- Two of these, one above the other and 64 mm apart, hold the upright pin on which a towing robot's hitch arm swings.
- Datum: the pin's axis.
- Each holds a flanged bronze bush, 20 mm outside, with 4.6 mm of body under the flange.
- An upright steel back plate, 172 mm wide, carries both. Its rear face lies 64 mm ahead of the datum.
- Two rubber buffers end the arm's swing at 70 degrees. Their M8 bolts pass through both jaws, 68.4 mm to each side and 12.4 mm ahead.
- The upper jaw also carries an angle sensor over the pin: two M4 screws, 20 mm to each side, from above.
- Load: 500 N of pull, half on each jaw, in any direction within the swing.
- Dry, indoors. 6 a year. One shape for both places saves mistakes.

The load lies in the jaw's own plane, so a flat plate is enough. I cut it by laser from 4.76 mm S235. That thickness gives the 4.6 mm bush its full seat, where 250 N presses with about 3 MPa.

The front edge is 168 mm long and is welded to the back plate along its length. The sides run back past the buffer bolts and leave 11 mm of metal outside their 8.4 mm holes. From there the outline narrows to 60 mm behind the pin, with 18 mm of metal behind the bore and 12 mm corner radii.

Both bushes must line up, and welding pulls plates out of true. So the 20 mm bores are reamed together after welding.

The M4 holes are tapped in both jaws. The lower one doesn't need them, but the two stay interchangeable. Powder coat finishes the welded bracket, with the reamed bores and the M4 threads plugged: a coat of 0.08 mm would close the bores by 0.16 mm and spoil the bushes' press fit.

CAD program (OpenSCAD, mm):

```openscad
// Hitch jaw. From the yaw axis.

$fn = 96;

PLATE = 4.76;
THICK_PLATE = 6.35;
CROSS = 30;
REAR_Y = 200;
HITCH_Y = 290;
YAW_RANGE = 70;
YAW_ARM = [50, 60];
BUSH_D = 20;
JAW_X = 86;
JAW_BACK = REAR_Y + CROSS / 2 + THICK_PLATE;
BUFFER_D = 20;
BUFFER_REACH = 60;
SENSOR_EARS = 20;
buffer_x = (YAW_ARM[0] + BUFFER_D) / 2;
BUFFER_AT = [
    buffer_x * cos(YAW_RANGE) + BUFFER_REACH * sin(YAW_RANGE),
    BUFFER_REACH * cos(YAW_RANGE) - buffer_x * sin(YAW_RANGE)
];

back = JAW_BACK + PLATE - HITCH_Y;
side = JAW_X - 2;
corner_r = 12;
eps = 0.01;

module holes(points, d, depth) {
    for (p = points)
        translate([p[0], p[1], -eps])
            cylinder(d = d, h = depth + 2 * eps);
}

module outline() {
    offset(r = corner_r) offset(delta = -corner_r)
        polygon([[-side, back], [side, back], [side, 2], [30, 28], [-30, 28], [-side, 2]]);
    // The back corners stay square
    translate([-side, back])
        square([2 * side, 2 - corner_r - back]);
}

module jaw() {
    difference() {
        linear_extrude(PLATE) outline();
        holes([[0, 0]], BUSH_D, PLATE);
        holes([for (s = [-1, 1]) [s * BUFFER_AT[0], BUFFER_AT[1]]], 8.4, PLATE);
        holes([for (s = [-1, 1]) [s * SENSOR_EARS, 0]], 4, PLATE);
    }
}

jaw();
```
